This arm carries a breaker pole's moving contact and 30 A; 600,000 are needed yearly. With contacts closed, the datum is its pivot axis: two open handle seats of 1.7 mm bore, 3.3 to 4.9 mm either side of the midplane, their mouths spanning 23° above to 76° below horizontal. The fixed contact's face lies 26.8 mm along and 7.6 mm up, and meets a 5 mm contact, 1.2 mm thick, on the arm with 3 N. A tension spring, 0.85 mm wire and 6.2 mm across, pulls the arm with 25 N toward a point 3.3 mm behind and 2.8 mm above the axis, passing between the seats. To open it, a 2.5 mm cross pin strikes down about 5 mm along, 7 mm up; a ledge through 17.7 mm along and 11.2 mm down, falling at 25°, stops it. Guides stand 10.4 mm apart, and a 4 mm² braid joins one side.

The spring has to pass through the arm's middle, so the arm is a channel. It is pierced, blanked and folded from 1.21 mm copper strip. At 9.8 mm overall it runs between the guides, and its cheeks leave 7.4 mm for the 6.2 mm spring.

Each cheek ends in a rounded finger of 1.6 mm on a 1.2 mm neck, which can swing in the open seat. The web's outer face is 6.4 mm above the axis, so a 1.2 mm contact reaches 7.6 mm.

A 1.9 mm hole, 21.2 mm out, takes the spring's hook. The pull then passes 3.2 mm from the axis and gives 25 × 3.2 / 26.8 = 3 N at the contact.

The braid feeds one cheek, whose narrowest section is 3.1 × 1.21 mm. That is 8 A/mm² over a few millimetres, acceptable in copper. Raised shoulders take the pin's blow, and a corner of 1 mm radius lands on the ledge.

CAD program (build123d, mm):

```python
"""Carrier. A channel with two fingers; the origin is the centre of their rounded ends, on the pivot axis. The cross pin strikes their shoulders."""

from math import atan2, cos, degrees, radians, sin
from build123d import *

LEVER_W = 9.8
FINGER_R = 0.8
FINGER_ANGLE = 18
NECK = 1.2
HOOK_D = 1.9
MEDIUM = 1.21
WEB = 6.4
WEB_FROM = 18.7
CARRIER_HOOK = 21.2
CARRIER_L = 29.4
KEEL = 1.4
TIP_R = 1
CUT = Mode.SUBTRACT


def polar(origin, length, angle):
    return origin[0] + length * cos(radians(angle)), origin[1] + length * sin(radians(angle))


def bearing(start, end):
    return degrees(atan2(end[1] - start[1], end[0] - start[0]))


def outline(points, radius=0):
    """A polygon with rounded corners; a third number gives a corner its own radius."""
    with BuildSketch() as sketch:
        Polygon(*[p[:2] for p in points], align=None)
        for u, v, *own in points:
            if r := (own or [radius])[0]:
                fillet(sketch.vertices().sort_by_distance((u, v))[0], r)
    return sketch.face()


def disc(centre, d):
    return Pos(*centre) * Face(Wire.make_circle(d / 2))


def straight(face, start, end, mode=Mode.ADD, plane=Plane.XY):
    extrude(plane.offset(start) * face, end - start, mode=mode)


def bent(points, t, r):
    """The section of a strip of thickness t, bent at inner radius r along its middle line."""
    ways = [bearing(a, b) for a, b in zip(points, points[1:])]
    left, right = [], []
    for point, before, after in zip(points, ways[:1] + ways, ways + ways[-1:]):
        turn = (after - before + 180) % 360 - 180
        for edge, side in (left, 1), (right, -1):
            corner = polar(point, side * t / 2 / cos(radians(turn / 2)), before + turn / 2 + 90)
            edge.append((*corner, turn and (r if turn * side > 0 else r + t)))
    return outline(right + left[::-1])


end, root = CARRIER_L, WEB - MEDIUM - 1
cheek, middle = LEVER_W / 2 - MEDIUM / 2, WEB - MEDIUM / 2
under, over = (polar((0, 0), NECK / 2, FINGER_ANGLE + way) for way in (-90, 90))
shoulder = [(11.5, root - 0.4, 3), (6.9, 7.6, 0.8), (5.2, 7.6, 0.8), (*polar(over, 5, FINGER_ANGLE), 1)]
with BuildSketch() as plate:
    Circle(FINGER_R)
    add(outline([under, (*polar(under, 6.2, FINGER_ANGLE), 1), (10, -0.4, 3), (17, -0.4, 3), (20.7, KEEL, 3), (end, KEEL, TIP_R), (end, root),
                 (WEB_FROM, root), (WEB_FROM, root - 0.4, 0.3), *shoulder, over]))
with BuildPart() as carrier:
    straight(bent([(root - 0.5, -cheek), (middle, -cheek), (middle, cheek), (root - 0.5, cheek)], MEDIUM, 1), WEB_FROM, end, plane=Plane.YZ)
    for side in -cheek, cheek:
        straight(plate.face(), side - MEDIUM / 2, side + MEDIUM / 2)
    straight(disc((CARRIER_HOOK, 0), HOOK_D), -WEB, 0, CUT, Plane.XZ)

result = carrier.part
```
